- Skeleton of a robot hand's palm; 100 a year, dry rooms. Coordinates in mm: x to the thumb, y out of the palm, z to the fingers, origin on the wrist's top.
- Wrist tabs: face y 2.6, |x| 5.5–21, z 0–9; M3 threads x ±9.5, ±17, z 4.5. Cables rise between them.
- Finger posts: x −27, −4.5, 18, 40.5; axes z 97.4, 107.9, 118.4, 113.1. Feet 14 wide, seat y −1.15; M2.5 screw 12.2 below the axis, 2 mm dowels ±4.8 beside it.
- Finger servos, 70 N each: M2.5, ±5.6 from each post, 67 below its axis, seat y −5.7. Thumb servo: (−28, 30.9), seat y 8.9.
- Thumb ears, 11 x 4, leaning 15°: (43, 24.9), (34.9, 55.1), seat y 2.1, M2 screws ±3.2.
- Boards, M2: (−2, 21), (42.5, 29.3), y −3.6; (−15.75, 63), (6.75, 63), y 5.2. Hot area 12 x 14 at (28, 24.4); a soft pad 1 thick, pressed to 0.8, leads its heat to a seat at y −2.8. Supply pins stand 2.5 out of the board at y −3.6 toward the web and must stay 1.5 off the metal; with this room round them they lie within x 20.4–26, z 7.2–16.4.
- Shells, M2: sides x −38.6, 52.1, y 1, z 43.5, 77.5; front (±15, 15), (29.25, 87), y 8.9.
- 7 mm wire bushes 19.4 below finger axes.
- Wrist moment 6.1 N m.

Seats lie at many heights on both faces, and the finger dowels must agree with the servo seats. One milled piece gives that without stacked tolerances, so I mill it from 7075 from the palm's side and then from the back. The alloy also holds small M2 and M2.5 threads well.

The web is 3.2 mm thick, from y = -0.6 to 2.6. A gap 11 mm wide and 17 mm high lets the cables up between the tabs. Across the holes of the four M3 screws the section modulus is about 50 mm³, so 6.1 N m gives 122 MPa.

Round bosses of 4.6 and 5.2 mm carry boards and servos at their heights. A solid pedestal under the hot area takes its heat into the web. Windows behind the servos save mass and leave ribs 7.5 mm wide between fingers. The ears sit in pockets 0.5 mm deep that hold their 15° lean. The threads in the edges are made in a jig, and the piece is anodised.

The model, in CadQuery:

```python
"""Palm frame."""

import math
import cadquery as cq

PITCH = {1.6: 0.35, 2: 0.4, 2.5: 0.45, 3: 0.5, 4: 0.7, 7: 0.5}
CLEAR = {1.6: 1.8, 2: 2.4, 2.5: 2.7, 3: 3.4, 4: 4.5, 6: 6.6}
SUNK_HEAD = {1.6: 3, 2: 3.8}  # countersunk screws with a cross recess
RUN_OUT = 3  # pitches of drilled hole under a blind thread
LEAD_IN = 0.3
PIN_D = 2  # dowels
PLAY = 0.05  # between the thumb and the bush in each of its ears
FLANGE_T = 0.4  # of the bush in each thumb ear
FINGER_PITCH = 22.5
LITTLE_X = -27
KNUCKLE_Y = -2.4
KNUCKLE_Z = (97.4, 107.9, 118.4, 113.1)
FINGER_X = tuple(LITTLE_X + k * FINGER_PITCH for k in range(4))
KNUCKLES = tuple(zip(FINGER_X, KNUCKLE_Z))
WALL = 1.3
LEFT_X, RIGHT_X = -39.9, 53.4
FOOT_Z = 0.3
KNEE_Z = 33
FOOT_LEFT_X = -28.5
FOOT_RIGHT_X = 27.5
THENAR_Z, THENAR_ANGLE, THENAR_R, NECK_R = 10, 22, 17, 3
SIDE_SCREW_Y, SIDE_SCREW_Z = 1, (43.5, 77.5)
PALM_SCREWS, PALM_POST_Y = ((-15, 15), (15, 15), (29.25, 87)), 8.9
CRANK = (-4.9, -4.9)
EYE_X = 5.6
POST_T = 2.5
POST_FOOT = 14
POST_TOP = -9
POST_BOTTOM = -15.4
POST_HOLE_Z, POST_DOWEL_X = -12.2, 4.8
DRIVE_CLOSED = 61
DRIVE_STROKE = 12
DRIVE_Y = -8.4
DRIVE_SHORTEST = DRIVE_CLOSED + DRIVE_STROKE / 2 + CRANK[1]  # a servo's length with its finger straight; closing the finger takes 9.8 of the stroke, and 1.1 is left at each end to spread it
SMALL_EYE_WIDTH = 5.4
THUMB_AT = (40, 15.5, 36)
THUMB_LEAN = 15
THUMB_CRANK = (CRANK[0], -CRANK[1])
CRANK_Z = (5.4, 10)
BLOCK_Z = (-9, 17.3)
EAR_T = 4
EAR_W = 11
EAR_SCREW_X = 3.2
EAR_GAP = FLANGE_T + PLAY
EAR_SEAT = 0.5
EAR_Z = (BLOCK_Z[0] - EAR_GAP, BLOCK_Z[1] + EAR_GAP)
THUMB_DRIVE_Y = 11.6
FRAME_Y, FRAME_GAP, FRAME_RIB = (-0.6, 2.6), 0.4, 7.5
FRAME_WINDOW = (4, 19, 24, 35)
BOSS_D, SMALL_BOSS_D, WIRE_HOLE_DROP = 5.2, 4.6, 19.4
WIRE_BUSH = (6, 7, 3.5)
FOOT_SCREW_X, FOOT_SCREW_Z, CABLE_GAP = (-17, -9.5, 9.5, 17), 4.5, (11, 17)
TAIL_RELIEF, TAIL_RELIEF_DEPTH = (20.4, 26, 7.2, 16.4), 1  # under the pins of the power board's VH socket
PEDESTAL_AT, PEDESTAL, THERMAL_PAD_T, THERMAL_PAD_SQUEEZE = (28, 24.4), (12, 14), 1, 0.2  # under both converters and their diodes
POWER_Y = -3.6
CONTROL_Y = 5.2
POWER_SCREWS = ((-2, 21), (42.5, 29.3))
CONTROL_SCREWS = ((-15.75, 63), (6.75, 63))
SIDES = (-1, 1)


def tan(angle):
    return math.tan(math.radians(angle))


def plan(y, x=0, z=0):
    """The hand seen from its back: (x, z), normal -y."""
    return cq.Workplane("XZ", origin=(x, y, z))


def strip(u0, u1, v0, v1, y0, y1, radius=0):
    """A block over (x, z) from y0 to y1, with its corners rounded."""
    body = plan(y0, (u0 + u1) / 2, (v0 + v1) / 2).rect(u1 - u0, v1 - v0).extrude(y0 - y1)
    return body.edges("|Y").fillet(radius) if radius else body


def turned(points, at, way):
    """Revolves an outline (radius, depth) about the direction way from a point."""
    body = cq.Workplane("XZ").polyline(points).close().revolve(360, (0, 0, 0), (0, 1, 0))
    place = cq.Plane(origin=at, xDir=(0, 0, 1), normal=way)
    return body.val().moved(cq.Location(place))


def tapped(at, way, size, depth):
    """A blind thread with the tap drill's hole under it."""
    r, drill_r = size / 2, (size - PITCH[size]) / 2
    end = depth + RUN_OUT * PITCH[size]
    return turned([(0, 0), (r, 0), (r, depth), (drill_r, depth), (drill_r, end), (0, end + drill_r / tan(59))], at, way)


SWING_FRAME = cq.Location(cq.Vector(*THUMB_AT)) * cq.Location(cq.Vector(0, 0, 0), cq.Vector(0, 1, 0), -THUMB_LEAN)
STEP_X = tuple(x + FINGER_PITCH / 2 for x in FINGER_X[:3])
SKY_Z = max(KNUCKLE_Z) + 10


def on_frame(x, z):
    """The place (x, z) on the palm frame of a point in the thumb's swing frame."""
    at = (SWING_FRAME * cq.Location(cq.Vector(x, 0, z))).toTuple()[0]
    return at[0], at[2]


DRIVE_FEET = [(x + side * EYE_X, z + CRANK[1] - DRIVE_SHORTEST) for x, z in KNUCKLES for side in SIDES]
THUMB_DRIVE_Z = CRANK_Z[1] + SMALL_EYE_WIDTH / 2
THUMB_FOOT = on_frame(-THUMB_CRANK[1] - DRIVE_SHORTEST, THUMB_DRIVE_Z)
EAR_MIDDLES = (EAR_Z[0] - EAR_T / 2, EAR_Z[1] + EAR_T / 2)
EAR_SCREWS = [on_frame(side * EAR_SCREW_X, z) for z in EAR_MIDDLES for side in SIDES]
POST_PAD_Y = KNUCKLE_Y + POST_T / 2
PEDESTAL_Y = POWER_Y + THERMAL_PAD_T - THERMAL_PAD_SQUEEZE
DRIVE_BOSS_Y, THUMB_BOSS_Y = DRIVE_Y + SMALL_EYE_WIDTH / 2, THUMB_DRIVE_Y - SMALL_EYE_WIDTH / 2

(back, front), (gap, gap_z) = FRAME_Y, CABLE_GAP
tops = [z + POST_TOP for z in KNUCKLE_Z]
steps = [corner for x, left, right in zip(STEP_X, tops, tops[1:]) for corner in ((x, left), (x, right))]

# the palm seen from its back: a knee on the little finger's side, a round thenar on the thumb's
inset = WALL + FRAME_GAP
thenar_z = THENAR_Z + (RIGHT_X - FOOT_RIGHT_X) * tan(THENAR_ANGLE)
palm = (
    plan(front)
    .polyline([
        (FOOT_LEFT_X, FOOT_Z), (FOOT_LEFT_X, -10), (FOOT_RIGHT_X, -10), (FOOT_RIGHT_X, THENAR_Z),
        (RIGHT_X, thenar_z), (RIGHT_X, SKY_Z + 10), (LEFT_X, SKY_Z + 10), (LEFT_X, KNEE_Z),
    ])
    .close()
    .offset2D(-inset, "intersection")
    .extrude(front - back)
)
palm = palm.edges("|Y").edges(cq.selectors.NearestToPointSelector((FOOT_RIGHT_X, 1, THENAR_Z))).fillet(NECK_R + inset)
palm = palm.edges("|Y").edges(cq.selectors.NearestToPointSelector((RIGHT_X, 1, thenar_z))).fillet(THENAR_R - inset)

# steps under the knuckles, and the gap for the cables
stepped = (
    plan(front)
    .polyline([
        (LEFT_X, 0), (LEFT_X, tops[0]), *steps, (RIGHT_X, tops[3]), (RIGHT_X, 0),
        (gap / 2, 0), (gap / 2, gap_z), (-gap / 2, gap_z), (-gap / 2, 0),
    ])
    .close()
    .extrude(front - back)
)
stepped = stepped.edges("|Y").filter(lambda e: e.Center().z > gap_z + 1 and LEFT_X + 1 < e.Center().x < RIGHT_X - 1).fillet(2.6)
stepped = stepped.edges("|Y").filter(lambda e: abs(e.Center().z - gap_z) < 0.01 and abs(e.Center().x) < gap).fillet(3)
frame = palm.intersect(stepped)

pad_x = (RIGHT_X - LEFT_X) / 2 - WALL
for z in SIDE_SCREW_Z:  # pads on which the back shell bears
    frame = frame.union(
        plan(front, (LEFT_X + RIGHT_X) / 2, z)
        .polyline([(43, -8), (pad_x, -3), (pad_x, 3), (43, 8), (-43, 8), (-pad_x, 3), (-pad_x, -3), (-43, -8)])
        .close()
        .extrude(front - back)
    )
for k, (x, z) in enumerate(KNUCKLES):  # windows behind the drives
    half = (FINGER_PITCH - FRAME_RIB) / 2
    frame = frame.cut(strip(x - half + 3 * (k == 0), x + half - 3 * (k == 3),
                            DRIVE_FEET[2 * k][1] + (15 if k == 3 else 6), z - WIRE_HOLE_DROP - 5, back, front, 3))
frame = frame.cut(strip(*FRAME_WINDOW, back, front, 3))

for x, z in KNUCKLES:
    frame = frame.union(strip(x - POST_FOOT / 2, x + POST_FOOT / 2, z + POST_BOTTOM, z + POST_TOP, POST_PAD_Y, back))
for places, d, y in ((DRIVE_FEET, BOSS_D, DRIVE_BOSS_Y), (POWER_SCREWS, SMALL_BOSS_D, POWER_Y), ([THUMB_FOOT], BOSS_D, THUMB_BOSS_Y),
                     (CONTROL_SCREWS, SMALL_BOSS_D, CONTROL_Y), (PALM_SCREWS, SMALL_BOSS_D, PALM_POST_Y)):
    frame = frame.union(plan(y).pushPoints(places).circle(d / 2).extrude(y - (back + front) / 2))
frame = frame.union(plan(back, *PEDESTAL_AT).rect(*PEDESTAL).extrude(back - PEDESTAL_Y))  # it takes the power board's heat
frame = frame.cut(strip(*TAIL_RELIEF, back, back + TAIL_RELIEF_DEPTH, 1.6))
for z in EAR_MIDDLES:  # seats of the thumb's ears
    frame = frame.cut(
        plan(front, *on_frame(0, z))
        .transformed(rotate=(0, 0, THUMB_LEAN))
        .rect(EAR_W + 3.4, EAR_T + 0.05)
        .extrude(EAR_SEAT)
        .edges("|Y")
        .fillet(1.6)
    )

for x, z in DRIVE_FEET:
    frame = frame.cut(tapped((x, DRIVE_BOSS_Y, z), (0, 1, 0), 2.5, 5.2))
frame = frame.cut(tapped((THUMB_FOOT[0], THUMB_BOSS_Y, THUMB_FOOT[1]), (0, -1, 0), 2.5, 5.2))
for x, z in PALM_SCREWS:
    frame = frame.cut(tapped((x, PALM_POST_Y, z), (0, -1, 0), 2, 5))
frame = frame.cut(plan(POWER_Y).pushPoints(POWER_SCREWS).circle(1).extrude(-7))
frame = frame.cut(plan(CONTROL_Y).pushPoints(CONTROL_SCREWS).circle(1).extrude(7))

bush_r, bush_depth = WIRE_BUSH[1] / 2, front - back
for x, z in KNUCKLES:
    for dx, d in ((-POST_DOWEL_X, PIN_D), (0, 2.5), (POST_DOWEL_X, PIN_D)):  # dowel, M2.5, dowel
        frame = frame.cut(plan(POST_PAD_Y, x + dx, z + POST_HOLE_Z).circle(d / 2).extrude(-5))
    frame = frame.cut(turned(
        [(0, 0), (bush_r + LEAD_IN / 2, 0), (bush_r, LEAD_IN / 2), (bush_r, bush_depth), (0, bush_depth)],
        (x, front, z - WIRE_HOLE_DROP), (0, -1, 0)))
frame = frame.copyWorkplane(plan(back)).pushPoints(EAR_SCREWS).cskHole(2 + 0.2, SUNK_HEAD[2], 90, 5)
frame = frame.cut(plan(back).pushPoints([(x, FOOT_SCREW_Z) for x in FOOT_SCREW_X]).circle(CLEAR[3] / 2).extrude(-5))
for z in SIDE_SCREW_Z:
    frame = frame.cut(tapped((LEFT_X + WALL, SIDE_SCREW_Y, z), (1, 0, 0), 2, 4.4))
    frame = frame.cut(tapped((RIGHT_X - WALL, SIDE_SCREW_Y, z), (-1, 0, 0), 2, 4.4))

result = frame
```
